- Holds a drone's aerial mast upright beside the body.
- Datum: mast axis, at the height of the fixing screws; x outward, y to the rear, mm.
- Mast: carbon tube, 14 outside and 12 inside. It must not slide or turn, and a dealer must be able to take it out.
- Body: flat upright metal face at x −16, with M3 threads at y ±11.
- The mast's foot stands in a socket 86 below.
- Load: a 20 N knock on the mast's head, 192 above the datum.
- Outdoors; 100 a year.

With the foot held 86 mm below, the knock loads the clamp with 20 × (192 + 86) / 86 = 65 N. That is little, so the aim is a firm grip on a thin tube without crushing it.

The clamp is one block of 6061-T6, 10 mm high, milled and bored lying down, then drilled and slit standing. The 14 mm bore fits round the tube. A 1 mm slit runs from the bore to the rear edge.

Both fixing screws pass through the block into the body. The front one only holds it there. The rear one crosses the slit and also draws it shut, so the grip needs no third screw, and slackening it frees the mast.

The screw heads sit on flats 4 mm outside the mast's axis. Between them the block bulges to leave 2.5 mm of metal outside the tube, and 2.1 mm at the fillets beside the bulge. The fillets end at y ±9.1, but a 5.5 mm M3 head reaches in to ±8.25 and would ride up on them. So both holes have a spot face 6 mm across, level with the flats and cut in the same setting as the holes; it leaves 1.9 mm of metal beside the tube. The back is 30 mm wide, so the block stands firmly on the body.

CAD program (build123d, mm):

```python
"""Mast clamp. About the mast's axis. The rear screw draws the slit shut."""

from build123d import *

CHASSIS_X = 68
SLIT = 1
MAST_X = 84
MAST_Y = 18
MAST_D = 14
MAST_SCREWS, MAST_SEAT = (MAST_Y - 11, MAST_Y + 11), 90
CLEAR = {2.5: 2.9, 3: 3.4}
DOWN = (Align.CENTER, Align.CENTER, Align.MAX)
X = Vector(1, 0, 0)
Z = Vector(0, 0, 1)


def at(x, y, z, out=Z):
    """A place on a face; out points away from the material."""
    return Location(Plane((x, y, z), z_dir=out))


def bore(d, depth):
    Cylinder(d / 2, depth, align=DOWN, mode=Mode.SUBTRACT)


def outline(points, r=0):
    area = sum(a[0] * b[1] - a[1] * b[0] for a, b in zip(points, points[1:] + points[:1]))
    with BuildSketch() as s:
        Polygon(*(points if area > 0 else points[::-1]), align=None)
        if r:
            fillet(s.vertices(), r)
    return s.sketch


def panel(x0, x1, y0, y1, r=0):
    return outline([(x0, y0), (x1, y0), (x1, y1), (x0, y1)], r)


back, seat, reach = CHASSIS_X - MAST_X, MAST_SEAT - 2 - MAST_X, MAST_SCREWS[1] - MAST_Y
with BuildPart() as p:
    with BuildSketch() as s:
        add(panel(back, seat, -reach - 4, reach + 4, 1))
        add(panel(0, MAST_D / 2 + 2.5, -7.5, 7.5, 3.5))
        fillet([v for v in s.vertices() if abs(v.X - seat) < 0.01 and abs(v.Y) < 8], 1.6)
        Circle(MAST_D / 2, mode=Mode.SUBTRACT)
        Rectangle(SLIT, 2 * reach, align=(Align.CENTER, Align.MIN), mode=Mode.SUBTRACT)
    extrude(amount=5, both=True)
    with Locations([at(seat, side * reach, 0, X) for side in (1, -1)]):
        bore(CLEAR[3], seat - back)
    with Locations([at(seat + 2, side * reach, 0, X) for side in (1, -1)]):  # spot faces, level with the flats, keep the screw heads off the fillets
        bore(6, 2)

result = p.part
```
